- One side of a toy's see-through gearbox. Datum: cross shaft axis (X 0, Z 0); depth from the split.
- Motor: 20.1 mm can, 25 long, with flats 15.1 apart, axis on the split at Z −2.5, front face at X −35.5, body toward −X; front boss 6.15 × 1.7. Its terminals stand on this side's flat, from X −55.9 back.
- Axles 1.5 × 16, centred on the split, at (−22.5, −2.5) and (−11.85, −2.68).
- First axle: crown gear, radius 9.6, back at depth 4.2; it may draw back 0.1 at the motor side. Second: gear with its face at depth 1.0.
- Shaft: 3 mm hexagon in a 5.6 mm bush that ends at depth 9.0; float 0.2.
- Other half: holes for 2.2 × 16 screws at (−31, −11.8), (−31, 7.4), (11, −9.3), heads 9 mm beyond the split; 2.2 mm dowel hole at (11, 7.4).
- Tray: underside Z 10; 4 mm peg at X −10.5, depth 11. Strap: X −23, depth 10.6, barb at Z 11.8. Brace: passes below the case at X −5.6 to 5.6, top at Z −12.05.
- Leg pins pass at depth 12 near X −33.5, elsewhere 15.
- 100,000 yearly.

Clear ABS shows the gears, and a moulding holds one end of both axles and of the cross shaft in one piece, so the centre distances on this side depend on one mould. Walls are 1.3 mm.

The axles sit in blind 1.6 mm sockets. A boss carries the crown gear's back, and a small pad behind its mesh, 0.1 mm clear, stops the teeth from backing out. The crown gear's rim passes 0.3 mm from the second axle, so only half of that axle's boss can rise to its gear.

The bush runs in a 5.8 mm bore with a shoulder at depth 9.2. The 4 mm opening beyond lets the shaft out.

Two ribs press 0.05 mm into the motor's flat and reach 14 mm behind its face, past the middle of the can. A short cheek carries them. The screws cut 7 mm into pilot holes of about 1.75 mm, which taper slightly. An ear takes the tray's peg; its hole lies across the mould's pull and needs the one slide.

The model, in CadQuery:

```python
"""Gearbox right half. The half that the screws bite into. A short cheek lies along the motor's other flat

The origin is on the cross shaft's axis, at the split. Y is up (the brief's Z). Depth is built toward +Z, and the mirror at the end turns it toward -Z.
"""

import math
import cadquery as cq

DRAFT = 1                   # degrees, on whatever lies along the pull
SEAT_L = 2.8                # a press fit is straight for this length, and drafted beyond it
PLAY = 0.2                  # on the diameter of a running fit
GRIP = 0.2
SEAT_PLAY, CRUSH_W, CRUSH_RIBS = 0.1, 0.25, 6
END_PLAY = 0.2              # between layers that slide on each other
LEAD_IN = 0.3
EDGE_R = 0.4
MODULE = 0.5
PINION_TEETH = 8
MIDDLE_TEETH = 34
OUTPUT_TEETH = 40
PINION_SHIFT = 0.5
CLOSE_UP = 0.1              # off each centre distance, as the load parts the gears by the play of their bores
CROWN_AT = (-22.5, -2.5)
CROWN_INNER_R = 8.6
CROWN_BACK = 4.2
CROWN_PAD_D, CROWN_PAD_GAP = 2.4, 0.1
MIDDLE_WIDTH = 2
AXLE_D, AXLE_L, AXLE_BOSS_D, SLEEVE_D, SLEEVE_END, BUSH_END, BUSH_STOP_D = 1.5, 16, 4, 5.6, 10.5, 9, 4
MOTOR_X, MOTOR_Z = -35.5, CROWN_AT[1]
MOTOR_D = 20.1
MOTOR_FLATS = 15.1
NOSE_D = 6.15
CASE_HALF, CASE_WALL, CASE_TOP, CASE_BOTTOM, CASE_CHIN = 9, 1.3, 10, -14.4, -11.9
CASE_FROM, CASE_TO, CHIN_FROM, CHIN_TO, CASE_R = -40.5, 13.6, -12, -6, 2.4
CASE_SCREWS, CASE_DOWELS = [(-31, -11.8), (-31, 7.4), (11, -9.3)], [(11, 7.4)]
SCREW_PILOT = 1.75
SCREW_BOSS_D = 4.6
DOWEL_D = 2
DOWEL_L = 2.5
TONGUE_W = 13
SHAFT_BOSS_D = 8.4
CLAMP_L, CLAMP_RIB_AT, CLAMP_RIB_W, CLAMP_BITE, SADDLE_PLAY = 14, 4.5, 0.8, 0.05, 0.05
EAR_AT, EAR_W, EAR_H, EAR_DROP, EAR_HOLE_D, EAR_PEG_L = (-10.5, 11), 6.8, 6, 0.6, 4, 4
DECK_T = 1.8
DECK = CASE_TOP + DECK_T
STRAP_X = -23
STRAP_W = 10
STRAP_HALF = 10.6
STRAP_BACK = 6              # a rib of the case backs each arm this far below its barb, which then takes some 6 N on the tip to free
SLOPE = math.tan(math.radians(DRAFT))


def polar(point, radius, angle):
    return point[0] + radius * math.cos(math.radians(angle)), point[1] + radius * math.sin(math.radians(angle))


def bearing(a, b):
    return math.degrees(math.atan2(b[1] - a[1], b[0] - a[0]))


def meet(a, from_a, b, from_b):
    """The point at these distances from a and b, left of the line from a to b."""
    span = math.dist(a, b)
    return polar(a, from_a, bearing(a, b) + math.degrees(math.acos((from_a ** 2 + span ** 2 - from_b ** 2) / (2 * from_a * span))))


TO_OUTPUT, TO_CROWN = (MODULE * ((teeth + PINION_TEETH) / 2 + PINION_SHIFT) - CLOSE_UP for teeth in (OUTPUT_TEETH, MIDDLE_TEETH))
MIDDLE_AT = meet((0, 0), TO_OUTPUT, CROWN_AT, TO_CROWN)


def block(x, y, length, width, start, end, taper=0):
    """A rectangular block from one level to another; with a taper it narrows on the way."""
    plane = cq.Plane(origin=(x, y, start), xDir=(1, 0, 0), normal=(0, 0, math.copysign(1, end - start)))
    return cq.Workplane(plane).rect(length, width).extrude(abs(end - start), taper=taper)


def post(places, diameter, start, end, taper=0):
    """Round bosses or holes; with a taper they narrow from start to end."""
    height, radius = abs(end - start), diameter / 2
    base, way = cq.Vector(0, 0, start), cq.Vector(0, 0, math.copysign(1, end - start))
    if taper:
        solid = cq.Solid.makeCone(radius, radius - height * math.tan(math.radians(taper)), height, base, way)
    else:
        solid = cq.Solid.makeCylinder(radius, height, base, way)
    return cq.Workplane("XY").pushPoints(places).eachpoint(lambda loc: solid.moved(loc))


def mouth(places, diameter, level, way):
    """Lead-in of a hole that opens toward way (+1 or -1) at that level."""
    return post(places, diameter + 2 * LEAD_IN, level, level - way * LEAD_IN, 45)


def peg(places, diameter, start, end, taper=0):
    """A peg that ends in a lead-in."""
    way, length = math.copysign(1, end - start), abs(end - start) - LEAD_IN
    tip_d = diameter - 2 * length * math.tan(math.radians(taper))
    return post(places, diameter, start, start + way * length, taper).union(post(places, tip_d, start + way * length, end, 45))


def ribbed_hole(diameter, start, end, taper=0):
    """A hole whose crush ribs grip a peg of that diameter."""
    ribs = (
        cq.Workplane("XY", origin=(0, 0, start))
        .polarArray(diameter / 2, 90, 360, CRUSH_RIBS)
        .rect(2 * GRIP, CRUSH_W)
        .extrude(end - start, taper=-taper)
    )
    return (
        post([(0, 0)], diameter + SEAT_PLAY, start, end, taper)
        .cut(ribs)
        .union(post([(0, 0)], diameter - GRIP, start, end, taper))
    )


def seat(diameter, start, end):
    """The ribbed hole that a peg of that diameter is pressed into."""
    straight_end = start + SEAT_L + 0.1
    return (
        ribbed_hole(diameter, start, straight_end)
        .union(ribbed_hole(diameter, straight_end, end, DRAFT))
        .union(post([(0, 0)], diameter + 2 * GRIP, start, start + 2 * LEAD_IN, 45))
    )


SLEEVE_SEAT = CASE_HALF - CASE_WALL - 1
CASE_FLOOR = CASE_HALF - CASE_WALL
EAR_PLANE = cq.Plane(origin=(EAR_AT[0], CASE_TOP, EAR_AT[1]), xDir=(1, 0, 0), normal=(0, -1, 0))
CHEEK_END = MOTOR_X - CLAMP_L - 1


def case_outline():
    corners = [(CASE_FROM, CASE_BOTTOM), (CHIN_FROM, CASE_BOTTOM), (CHIN_TO, CASE_CHIN), (CASE_TO, CASE_CHIN), (CASE_TO, CASE_TOP), (CASE_FROM, CASE_TOP)]
    outline = cq.Wire.makePolygon([cq.Vector(x, y, 0) for x, y in corners], close=True)
    return cq.Workplane("XY", obj=outline.fillet2D(CASE_R, outline.Vertices())).toPending()


def case_room():
    """Inside the walls, less the bulkhead that the motor stands against and the corners that take screws and dowels."""
    room_from = MOTOR_X + CASE_FLOOR * SLOPE + CASE_WALL
    corner = cq.Sketch().rect(2 * SCREW_BOSS_D, 2 * SCREW_BOSS_D).vertices().fillet(SCREW_BOSS_D / 2)
    corners = (
        cq.Workplane("XY")
        .pushPoints([(x + math.copysign(SCREW_BOSS_D / 2, x), y + math.copysign(SCREW_BOSS_D / 2, y)) for x, y in CASE_SCREWS + CASE_DOWELS])
        .placeSketch(corner)
        .extrude(CASE_FLOOR, taper=-DRAFT)
    )
    return (
        case_outline().offset2D(-CASE_WALL).extrude(CASE_FLOOR, taper=DRAFT)
        .intersect(block((room_from + CASE_TO) / 2, 0, CASE_TO - room_from, 4 * CASE_TOP, 0, CASE_FLOOR, DRAFT))
        .cut(corners)
    )


# Walls
half = case_outline().extrude(CASE_HALF, taper=DRAFT).faces(">Z").edges().chamfer(EDGE_R)
half = half.cut(case_room())

# Motor seat
motor_room = MOTOR_X + CASE_FLOOR * SLOPE - CASE_FROM - CASE_WALL
half = half.cut(block(CASE_FROM + CASE_WALL + motor_room / 2, (CASE_TOP + CASE_BOTTOM) / 2, motor_room, CASE_TOP - CASE_BOTTOM - 2 * CASE_WALL, 0, CASE_FLOOR, DRAFT))
motor_end = (MOTOR_X - CASE_WALL, MOTOR_Z, 0)
motor = (
    cq.Workplane("YZ", origin=motor_end).circle((MOTOR_D + SADDLE_PLAY) / 2).extrude(CASE_FROM - MOTOR_X)
    .intersect(cq.Workplane("YZ", origin=motor_end).rect(2 * MOTOR_D, 2 * CASE_FLOOR).extrude(CASE_FROM - MOTOR_X))
)
nose = cq.Workplane("YZ", origin=(MOTOR_X, MOTOR_Z, 0)).circle((NOSE_D + SADDLE_PLAY) / 2).extrude(2 * CASE_WALL, both=True)
half = half.cut(motor).cut(nose)
half = half.union(
    cq.Workplane("XY", origin=(CHEEK_END, MOTOR_Z, CASE_FLOOR))
    .box(CASE_FROM + CASE_WALL - CHEEK_END, TONGUE_W, CASE_WALL, centered=(False, True, False))
)
for side in (1, -1):
    half = half.union(block(MOTOR_X - (CLAMP_L + 1) / 2, MOTOR_Z + side * CLAMP_RIB_AT, CLAMP_L - 1, CLAMP_RIB_W, CASE_FLOOR, MOTOR_FLATS / 2 - CLAMP_BITE, 45))

# Bearings
half = (
    half.union(post([(0, 0)], SHAFT_BOSS_D, CASE_FLOOR, SLEEVE_SEAT, DRAFT))
    .union(post([(0, 0)], SHAFT_BOSS_D, CASE_HALF, SLEEVE_END - EDGE_R, DRAFT))
    .cut(post([(0, 0)], SLEEVE_D + PLAY, 0, BUSH_END + END_PLAY))
    .cut(mouth([(0, 0)], SLEEVE_D + PLAY, SLEEVE_SEAT, -1))
)
for at, stop in ((CROWN_AT, CROWN_BACK), (MIDDLE_AT, CROWN_BACK + 2 * END_PLAY)):
    half = (
        half.union(post([at], AXLE_BOSS_D, CASE_FLOOR, stop, DRAFT))
        .cut(post([at], AXLE_D + SEAT_PLAY, stop, (AXLE_L + END_PLAY) / 2))
        .cut(mouth([at], AXLE_D + SEAT_PLAY, stop, -1))
    )

# The strap's rib and the ear for the tray's peg
strap_rib = block(STRAP_X, DECK - STRAP_BACK, STRAP_W, CASE_WALL, CASE_HALF, STRAP_HALF, DRAFT)
half = half.union(strap_rib.faces(">Z").edges("|X").chamfer(LEAD_IN))
ear = block(EAR_AT[0], CASE_TOP - EAR_H / 2 - EAR_DROP, EAR_W, EAR_H, CASE_HALF, EAR_AT[1] + EAR_W / 2, DRAFT)
half = half.union(ear.faces(">Z").edges("|Y").fillet(EAR_W / 2 - EDGE_R))
ear_hole = seat(EAR_HOLE_D, EAR_DROP - 0.05, EAR_PEG_L + EAR_DROP)
half = half.cut(cq.Workplane(obj=ear_hole.val().moved(EAR_PLANE.location)))

half = half.union(peg([(CROWN_AT[0] - CROWN_INNER_R, CROWN_AT[1])], CROWN_PAD_D, CASE_FLOOR, CROWN_BACK + CROWN_PAD_GAP, DRAFT))

# Beside the crown gear, half of the middle axle's boss rises to the middle gear's hub
hub_level = MIDDLE_WIDTH / 2 + END_PLAY
half_boss = (
    post([MIDDLE_AT], AXLE_BOSS_D + 2 * EDGE_R, CASE_FLOOR, hub_level, DRAFT)
    .cut(post([MIDDLE_AT], AXLE_D + 2 * SEAT_PLAY, CASE_FLOOR, hub_level, -DRAFT))
    .intersect(block(MIDDLE_AT[0] + AXLE_BOSS_D, MIDDLE_AT[1], 2 * AXLE_BOSS_D, 2 * AXLE_BOSS_D, CASE_FLOOR, hub_level, DRAFT))
)
half = half.union(half_boss)

half = (
    half.cut(post([(0, 0)], BUSH_STOP_D, BUSH_END, SLEEVE_END))
    .cut(post(CASE_SCREWS, SCREW_PILOT + 0.1, 0, CASE_FLOOR, 0.6))
    .cut(mouth(CASE_SCREWS, SCREW_PILOT, 0, -1))
    .union(peg(CASE_DOWELS, DOWEL_D, 0, -DOWEL_L))
    .cut(post(CASE_DOWELS, DOWEL_D + 0.2, CASE_HALF, CASE_WALL, DRAFT))
)

result = half.mirror("XY")
```
